We need a holder for the bronze nut of a fine adjusting screw, fixed to the rear face of a small slide carrier. Datums are that rear face, the carrier's top and its middle plane. The screw's axis is on the middle plane, 9.5 mm above the top. The nut's seat is 7 mm in diameter and 5 mm long, starting 3 mm behind the face, and a 6.4 mm snout runs forward from it. The screw's 5.4 mm shank passes out behind, and its 17 mm knob comes to within 15.7 mm of the face and goes back to 28.2 mm. The carrier's face is solid for 10 mm below its top; another block passes 8.5 mm below the top. Three set screws in the carrier's cheek, 3 mm above the top, must stay reachable with a 1.3 mm key: one on the middle plane and one 10.5 mm to each side. Their sockets lie 1.6 mm inside the face. A spring pushes the screw rearward with up to 15 N. Make 360 a year.

The spring always pushes the nut backwards, so the nut goes in from the front against a shoulder, and a 5.6 mm hole behind it passes the shank. The block is 10 mm thick, which leaves a 2 mm shoulder and keeps the knob 5.7 mm away. An M3 set screw stops the nut turning. It enters through a 45° top corner, where a 4 mm spot face gives the drill a square start.

Two M2.5 screws sit 4 mm below the carrier's top, in its solid part. The block would tip about its lower edge, so they share 15 × 17.5/4 = 66 N, or 33 N each. That lower edge is 8 mm down, 0.5 mm clear of the other block.

A 2 mm hole through the middle leads to the cheek's middle set screw. The knob hangs 2 mm below the hole's axis and bars a straight key, so this screw takes an L-key with its long arm cut to 17 mm. That arm goes in when the knob is wound right back, which leaves 18.2 mm behind the block, and the socket is 11.6 mm in. The outer two set screws are reached past the block's sides. The key is 1.5 mm across its corners, and a 20 mm wide block would stand 0.25 mm in its way, so the block is 18 mm wide, which leaves the key 0.75 mm. All of it is prismatic, so it is milled from 6061-T6: nut seat from the front, screw seats from behind.

CAD program (CadQuery, mm):

```python
"""Y nut block. The carrier's rear face is at x = -20, its top at z = 36 and its middle plane at y = 0; x points forward."""

from math import cos, radians, sin
import cadquery as cq


def both(size, middle=0):
    return middle - size / 2, middle + size / 2


def polar(r, angle):
    return r * cos(radians(angle)), r * sin(radians(angle))


CLEAR = {2: 2.4, 2.5: 2.9, 3: 3.4, 4: 4.5, 5: 5.5, 6: 6.6, 10: 11}  # ISO 273
COUNTERBORE = {2: 4.2, 2.5: 5, 3: 6, 4: 8, 5: 10, 6: 11, 10: 18}
SUNK = {2: 2.2, 2.5: 2.7, 3: 3.2, 4: 4.3, 6: 6.5}  # a counterbore that just hides the head
NUT_D, NUT_L, NUT_SUNK, NUT_SCREW_L = 7, 5, 3, 3
NUT_LOCK_AT, NUT_SPOT_D = 3, 4  # the set screw from the nut's inner end, and the spot face on which its drill starts
SCREW_HOLE = 5.6
SLIDE_W = 40
HALF = SLIDE_W / 2
ADJUSTER_KEY_HOLE = 2
Y_WAY_Z = 39
Y_SCREW_Z = 45.5
Y_BLOCK_REAR, Y_BLOCK_W, Y_BLOCK_FLAT = -30, 18, 9  # a key passes its sides to the cheek's outer set screws
Y_BLOCK_UNDER, Y_BLOCK_TOP = 28, 50.5
Y_BLOCK_SCREWS = [(y, 32) for y in both(10)]

SIDE_LOCK_ANGLE = 155
SIDE_LOCK_WAY = cq.Vector(0, *polar(1, SIDE_LOCK_ANGLE))

rear = cq.Plane(origin=(Y_BLOCK_REAR, 0, 0), xDir=(0, -1, 0), normal=(-1, 0, 0))
front = cq.Plane(origin=(-HALF, 0, 0), xDir=(0, 1, 0), normal=(1, 0, 0))
lock = cq.Plane(
    origin=(-HALF - NUT_SUNK - NUT_LOCK_AT, 0, Y_SCREW_Z), xDir=(1, 0, 0), normal=SIDE_LOCK_WAY
)

shoulder = Y_BLOCK_TOP - (Y_BLOCK_W - Y_BLOCK_FLAT) / 2
holder = (
    cq.Workplane("YZ", origin=(Y_BLOCK_REAR, 0, 0))
    .polyline([
        (-Y_BLOCK_W / 2, Y_BLOCK_UNDER),
        (Y_BLOCK_W / 2, Y_BLOCK_UNDER),
        (Y_BLOCK_W / 2, shoulder),
        (Y_BLOCK_FLAT / 2, Y_BLOCK_TOP),
        (-Y_BLOCK_FLAT / 2, Y_BLOCK_TOP),
        (-Y_BLOCK_W / 2, shoulder),
    ])
    .close()
    .extrude(-HALF - Y_BLOCK_REAR)
)

# The nut's seat with a shoulder, and the spot-faced thread for the set screw that secures it
holder = (
    holder.copyWorkplane(cq.Workplane(front))
    .pushPoints([(0, Y_SCREW_Z)])
    .cboreHole(SCREW_HOLE, NUT_D, NUT_SUNK + NUT_L)
)
holder = holder.cut(cq.Workplane(lock).circle(3 / 2).extrude(12))
holder = holder.cut(
    cq.Workplane(lock).workplane(offset=NUT_D / 2 + NUT_SCREW_L).circle(NUT_SPOT_D / 2).extrude(12)
)

holder = (
    holder.copyWorkplane(cq.Workplane(rear))
    .pushPoints(Y_BLOCK_SCREWS)
    .cboreHole(CLEAR[2.5], COUNTERBORE[2.5], SUNK[2.5])
)
holder = (
    holder.copyWorkplane(cq.Workplane(rear))
    .pushPoints([(0, Y_WAY_Z)])
    .hole(ADJUSTER_KEY_HOLE)  # to the cheek's middle set screw
)

result = holder
```
